This is the white outer face of a robot's head, up to the crown. The datum is the tilt axis, midway across, with the head level.

LED eyes shine through it: two fields of 8 x 8 dots at 2.6 pitch, 41 apart, centred 52.5 up. Each dot sends 0.036 lm at the inside. Lit dots must stand out at 500 lux, and unlit eyes should vanish.

The camera looks out 84.5 up and 76.9 forward, through a tapered ring about 8 across. A microphone port sits 9 above. A crown 138 x 127.5 joins on top.

An inner frame, leaning back 12°, is held by 2.5 mm tapping screws at x ±35, 27 forward, 14 down, and x ±12, 22.3 back, 13 up, all measured from the tilt axis along and square to that lean, not level. The neck's barrel, radius 17 and 49 wide, enters from below, and the head nods 15° down and 25° up round it.

A hand pushes the forehead with 50 N; the frame backs it there. At the upper stop, two horns on the barrel then press with 175 N near the front screws. 2,000 a year.

One material has to be white in daylight and let the eyes through: opal, light-diffusing polycarbonate, which is also tough. The wall is 2 mm and thins gradually to 1.2 before the eyes, so no edge shows. There I assume it passes 25%: 0.036 x 0.25 lm over 2.6 x 2.6 mm is 1,300 lm/m², three times what the face reflects at 500 lux. A sample must confirm it.

Moulding gives the closed curved face. A slide forms the lens and microphone holes. The lens hole is a cone that seats the ring, inside a shallow countersink.

The slot in the floor is 50.6 wide and leaves 0.8 on each side of the barrel, which fills it at every angle.

Four bosses rise from the sloping floor to the frame. A rib joins the two front ones and meets the horns at the upper stop, so the 175 N goes into the bosses and the floor, not into the visible wall.

The part in FreeCAD (millimetres):

```python
"""Head shell."""

import math

import FreeCAD as App
import Part
from FreeCAD import Vector

WALL, FACE_WALL, THIN = 2, 1.2, 2  # shells; before the eyes; inner mouldings
HEAD = ((166.5, 17, 40, -46, 10, 45, 3.5, 3.8, 0),
        (166.5, 17, 46.5, -52, 10, 51, 3.5, 3.8, 0),
        (172, 15.5, 48.5, -54, 8, 52, 3.5, 3.8, 0.5),
        (194, 9, 56, -63, 1, 56, 3.4, 3.6, 3),
        (237, 0, 65, -64, -7, 64, 3.1, 3.5, 9),
        (265, -9, 69, -57.5, -13, 70, 2.6, 3.5, 15))
ROUND = [k * math.pi / 20 for k in range(40)]
DRAFT = 1
ROOT_R = WALL / 4
LENS_Z, LENS_Y, LENS_D, MIC_Z, MIC_Y, MIC_D = 265, -60.4, 8.4, 274, -59.3, 2
LENS_RIM, BROW_LEAN = 10, 8  # the countersink round the lens, square to the forehead
RING_CONE = 12.5
EYE_Z = 233
BOSS = 5.4
STIFF_PILOT = 2.15
PIVOT_Y, PIVOT_Z = 16.5, 180.5
HEAD_LEAN = 12  # the head's mouldings are drawn along a line that leans back so far; their origin is the pivot
SLOT = (25.3, -11.6, 17.7)  # half width, front, back
LUG_SCREWS, LUG_Z = ((35, -27), (-35, -27)), -14
BAR_SCREWS, BAR_Z = ((12, 22.3), (-12, 22.3)), 13


def leaning(y, z, degrees):
    """The frame at y, z that is turned about x."""
    return App.Placement(Vector(0, y, z), App.Rotation(Vector(1, 0, 0), degrees))


HEAD_AT = leaning(PIVOT_Y, PIVOT_Z, -HEAD_LEAN)
LEVEL = HEAD_AT.inverse()  # the robot's frame, seen from the head's
LENS_AT = leaning(LENS_Y, LENS_Z, 90)
BROW_AT = leaning(LENS_Y, LENS_Z, 90 - BROW_LEAN)


def tan(degrees):
    return math.tan(math.radians(degrees))


def faired(rows, u):
    """The row at u, 0 to 1, of the B-spline that the rows control."""
    degree = min(3, len(rows) - 1)
    spans = len(rows) - degree
    knots = [0] * degree + [k / spans for k in range(spans + 1)] + [1] * degree
    first = min(max(int(u * spans), 0), spans - 1)
    mix = list(rows[first:first + degree + 1])
    for level in range(1, degree + 1):
        for j in range(degree, level - 1, -1):
            share = (u - knots[first + j]) / (knots[first + j + 1 + degree - level] - knots[first + j])
            mix[j] = [a + (b - a) * share for a, b in zip(mix[j - 1], mix[j])]
    return mix[degree]


def on_row(row, turn):
    z, slope, half, front, widest, back, n_front, n_back, arch = row
    sin, cos = math.sin(turn), math.cos(turn)
    n = n_back if cos > 0 else n_front
    reach = (abs(sin) ** n + abs(cos) ** n) ** (-1 / n)
    y = widest + (back - widest if cos > 0 else widest - front) * reach * cos
    return Vector(half * reach * sin, y, z + y * tan(slope) + arch * max(-reach * cos, 0) ** 3)


def ring(points):
    curve = Part.BSplineCurve()
    curve.interpolate(Points=points, PeriodicFlag=True, Parameters=[float(k) for k in range(len(points) + 1)])
    return Part.Wire([curve.toShape()])


def skin(rows, above, wall=None, count=25):
    """The solid inside the rows, less a wall (a function of the place). It runs straight on to the height above, in the head's frame."""
    rings = []
    for k in range(count):
        row, before, after = [faired(rows, k / (count - 1) + step) for step in (0, -1e-4, 1e-4)]
        points = []
        for turn in ROUND:
            p = on_row(row, turn)
            if wall:
                normal = (on_row(after, turn) - on_row(before, turn)).cross(on_row(row, turn + 1e-3) - on_row(row, turn - 1e-3))
                normal.normalize()
                p = p - normal * wall(p)
            points.append(p)
        if k == 0:  # a closed end is flat
            lift = sum(p.z - p.y * tan(row[1]) for p in points) / len(points)
            points = [Vector(p.x, p.y, lift + p.y * tan(row[1])) for p in points]
        rings.append([LEVEL.multVec(p) for p in points])
    runs = [(p, p - q, (above - p.z) / (p.z - q.z)) for p, q in zip(rings[-1], rings[-2])]
    n = math.ceil(min(steps for *_, steps in runs))
    for k in range(1, n + 1):
        rings.append([p + step * (k + (steps - n) * (k / n) ** 2) for p, step, steps in runs])
    return Part.makeLoft([ring(points) for points in rings], True, False, False, 8)


def head_wall(p):
    """The face thins gradually before the eyes, so that they shine through."""
    return WALL - (WALL - FACE_WALL) * math.exp(-((p.z - EYE_Z) / 21) ** 4 - (p.x / 44) ** 6) * (p.y < 0)


def above_seam():
    """All that lies above the seam of the crown, in the head's frame."""
    z, slope, _, front, widest, *_, arch = HEAD[-1]
    reach = 2 * (front - widest)
    brow = [Vector(0, widest + reach * k / 3, z + (widest + reach * k / 3) * tan(slope) + 8 * arch * (k == 3)) for k in range(4)]
    back = Vector(0, 140, z + 140 * tan(slope))
    curve = Part.BezierCurve()
    curve.setPoles(brow)
    outline = Part.makePolygon([brow[-1], Vector(0, -200, brow[-1].z), Vector(0, -200, 500), Vector(0, 140, 500), back, brow[0]])
    face = Part.Face(Part.Wire([curve.toShape()] + outline.Edges))
    sky = face.extrude(Vector(140, 0, 0)).fuse(face.extrude(Vector(-140, 0, 0))).removeSplitter()
    return sky.transformed(LEVEL.toMatrix())


def slab(at, z0, z1, size=400):
    return Part.makeBox(size, size, z1 - z0, Vector(-size / 2, -size / 2, z0)).transformed(at.toMatrix())


def post(d, height, tip, draft=DRAFT):
    """A boss that is d across at its tip and stands height below it."""
    return Part.makeCone(d / 2 + height * tan(draft), d / 2, height, tip - Vector(0, 0, height))


def pilot(d, depth, top):
    """A drafted hole that is d across at its top and goes down from there."""
    return Part.makeCone(d / 2, d / 2 - depth * tan(0.6), depth, top, Vector(0, 0, -1))


def rectangle(x, y, centre):
    corners = [centre + Vector(i * x / 2, j * y / 2, 0) for i, j in ((-1, -1), (1, -1), (1, 1), (-1, 1))]
    return Part.makePolygon(corners + corners[:1])


def face_holes():
    """The cone that seats the lens ring, and the microphone's port."""
    cone = Part.makeCone(LENS_D / 2 - 4 * tan(RING_CONE), LENS_D / 2 + 8 * tan(RING_CONE), 12, Vector(0, 0, -4))
    mic = LEVEL.multVec(Vector(0, MIC_Y, MIC_Z))
    return [cone.transformed((LEVEL * LENS_AT).toMatrix()),
            Part.makeCylinder(MIC_D / 2, 12, mic + Vector(0, 4, 0), Vector(0, -1, 0))]


floor_at = LEVEL * leaning(0, HEAD[0][0], HEAD[0][1])

# the rib that meets the knuckle's horns
rib_top = Vector(0, LUG_SCREWS[0][1], LUG_Z - THIN)
spread = 2 * 12 * tan(DRAFT)
bosses = Part.makeLoft([rectangle(2 * LUG_SCREWS[0][0], 1.6, rib_top),
                        rectangle(2 * LUG_SCREWS[0][0] + spread, 1.6 + spread, rib_top - Vector(0, 0, 12))], True, True)
tips = [Vector(x, y, top) for screws, top in ((LUG_SCREWS, LUG_Z), (BAR_SCREWS, BAR_Z)) for x, y in screws]
for tip in tips:
    bosses = bosses.fuse(post(BOSS, 18, tip, 0.7))
for tip in tips:
    bosses = bosses.cut(pilot(STIFF_PILOT, 18, tip))
bosses = bosses.cut(slab(floor_at, -30, WALL / 2))

shell = skin(HEAD, 118).cut(above_seam())
shell = shell.cut(skin(HEAD, 120, head_wall, 33))
shell = shell.fuse(bosses)

# the feet of the bosses and the rib on the floor; the pilots' ends are shorter, the floor's outline is longer
from_floor = floor_at.inverse()
feet = [e for e in shell.Edges
        if 7 < e.Length < 100 and abs(from_floor.multVec(e.CenterOfMass).z - WALL) < 0.01]
shell = shell.makeFillet(ROOT_R, feet)

# the knuckle's barrel fills this slot at every tilt
slot = Part.makeBox(2 * SLOT[0], SLOT[2] - SLOT[1], 24, Vector(-SLOT[0], SLOT[1], -20))
slot = slot.makeFillet(0.5, [e for e in slot.Edges if e.BoundBox.ZLength > 20])
shell = shell.cut(slot)
for hole in face_holes():
    shell = shell.cut(hole)

# the countersink round the lens
countersink = Part.makeCone(LENS_RIM / 2 - 2, LENS_RIM / 2 + 1, 3, Vector(0, 0, -2))
shell = shell.cut(countersink.transformed((LEVEL * BROW_AT).toMatrix()))

result = shell
Part.show(result)
```
